We need the outer shell of the evaporator's front door, 200 a year. It is what the user sees, and it frames the window onto the front row of tubes.

Measure from the cabinet's left side and underside. The door starts flush with both. The opening's right jamb is at 289 mm and its lintel at 370 mm; keep about 2 mm of gap there. A flat inner panel closes the shell from behind, with its back 17 mm behind the door's front face.

The glass is 172 x 248 mm with 20 mm corners, centred at 143 across and 211 up. It sits behind the shell on a foam frame 8.5 mm wide, flush with the glass's edge. The handle's two M4 screws pass at 276 across, 134 and 230 up, and see up to 30 N.

Opened to 169°, the door's left edge rests on two rubber buffers. Wiped with ethanol. The brake bends to a radius of one thickness.

The shell must look whole from the front and give the inner panel a rim to be welded into. A shallow pan does both. It is 1.2 mm DC01, laser cut, folded on four sides and powder coated once the door is welded.

At 287 x 368 mm it leaves 2 mm at jamb and lintel. The rim is 17 mm deep, so it ends level with the back of the inner panel. It also makes the thin front stiff.

The two side flanges run the full height. The top and bottom flanges stop 0.6 mm short of them, and all four can be folded without touching. Folding alone wouldn't leave the front whole: the face and its bends stop 2.4 mm short of each corner and leave a notch 2.4 mm square. So all four notches are filled with weld, against a copper bar held behind them before the inner panel goes in, and ground flush with the bends before the door is coated. The program draws the corners filled; the flat blank is cut with the notches.

The window is 154 x 230 mm with 26 mm corners. It laps the glass by 9 mm on every side, which hides the 8.5 mm foam. The handle's holes are 4.5 mm, and their edges stay 6 mm from the bend, so folding doesn't pull them oval.

The part in FreeCAD (millimetres):

```python
"""Door pan.

x = 0 is the middle of the window, 143 mm right of the cabinet's left side; z = 0 is 15 mm below its underside.
y = 0 is the door's front face, and y runs to the back.
"""

import FreeCAD as App
import Part
from FreeCAD import Vector
import math

UP = Vector(0, 0, 1)
DOWN = Vector(0, 0, -1)
AFT = Vector(0, 1, 0)
PORT = Vector(-1, 0, 0)
STAR = Vector(1, 0, 0)
T = 1.2
LEFT = -143
JAMB = 146
SILL = 15
LINTEL = 385
DOOR_T = 17
DOOR_PLAY = 2
WINDOW = (154, 230, 26)
WINDOW_Z = 226
CATCH_X = 133
CATCH_Z = 197
HANDLE_PITCH = 96

HANDLE_SCREWS = [Vector(CATCH_X, 0, CATCH_Z + s * HANDLE_PITCH / 2) for s in (-1, 1)]


def holes(places, d, reach=5):
    return [Part.makeCylinder(d / 2, 2 * reach, p - AFT * reach, AFT) for p in places]


def slab(xs, ys, zs):
    return Part.makeBox(xs[1] - xs[0], ys[1] - ys[0], zs[1] - zs[0], Vector(xs[0], ys[0], zs[0]))


def rounded(x, z, size, ys):
    """A rectangle (width, height, corner radius) centred on x and z, running through ys."""
    width, height, radius = size
    block = slab((x - width / 2, x + width / 2), ys, (z - height / 2, z + height / 2))
    corners = [e for e in block.Edges if abs(e.tangentAt(e.FirstParameter).y) > 0.99]
    return block.makeFillet(radius, corners)


def flange(start, end, inward, up, height, t=T, ears=0):
    """A square bend and its leg; start and end lie on the outside corner, and the leg runs past them by its ears."""
    run = end - start
    along = Vector(run).normalize()

    def at(u, v):
        return start + inward * u + up * v

    outer = 2 * t * (1 - math.sqrt(0.5))
    inner = t * (2 - math.sqrt(0.5))
    section = Part.Wire([
        Part.Arc(at(0, 2 * t), at(outer, outer), at(2 * t, 0)).toShape(),
        Part.LineSegment(at(2 * t, 0), at(2 * t, t)).toShape(),
        Part.Arc(at(2 * t, t), at(inner, inner), at(t, 2 * t)).toShape(),
        Part.LineSegment(at(t, 2 * t), at(0, 2 * t)).toShape(),
    ])
    bend = Part.Face(section).extrude(run)

    section = Part.makePolygon([at(0, 2 * t), at(t, 2 * t), at(t, height), at(0, height), at(0, 2 * t)])
    leg = Part.Face(section).translated(along * -ears).extrude(along * (run.Length + 2 * ears))
    return [bend, leg]


def corner_weld(corner, across, up):
    """The weld that fills a corner's notch, ground flush: both bends run on and meet on the diagonal. The flat blank keeps the notch."""
    halves = []
    for inward, along in ((across, up), (up, across)):
        run_on = flange(corner - along * T, corner + along * (2 * T), inward, AFT, DOOR_T)[0]
        half = [(-T, -T), (3 * T, 3 * T), (-T, 3 * T), (-T, -T)]
        section = Part.makePolygon([corner + inward * u + along * v - AFT * T for u, v in half])
        halves.append(run_on.common(Part.Face(section).extrude(AFT * (4 * T))))
    return halves


x0, x1, z0, z1, bend = LEFT, JAMB - DOOR_PLAY, SILL, LINTEL - DOOR_PLAY, 2 * T
pan = slab((x0 + bend, x1 - bend), (0, T), (z0 + bend, z1 - bend))
flanges = []
for x, inward in ((x0, STAR), (x1, PORT)):
    flanges += flange(Vector(x, 0, z0 + bend), Vector(x, 0, z1 - bend), inward, AFT, DOOR_T, ears=bend)
for z, inward in ((z0, UP), (z1, DOWN)):
    flanges += flange(Vector(x0 + bend, 0, z), Vector(x1 - bend, 0, z), inward, AFT, DOOR_T, ears=T / 2)
pan = pan.multiFuse(flanges).removeSplitter()
welds = []
for x, across in ((x0, STAR), (x1, PORT)):
    for z, up in ((z0, UP), (z1, DOWN)):
        welds += corner_weld(Vector(x, 0, z), across, up)
pan = pan.multiFuse(welds)
pan = pan.cut(rounded(0, WINDOW_Z, WINDOW, (-T, 2 * T)))
for hole in holes(HANDLE_SCREWS, 4.5):
    pan = pan.cut(hole)

result = pan
Part.show(result)
```
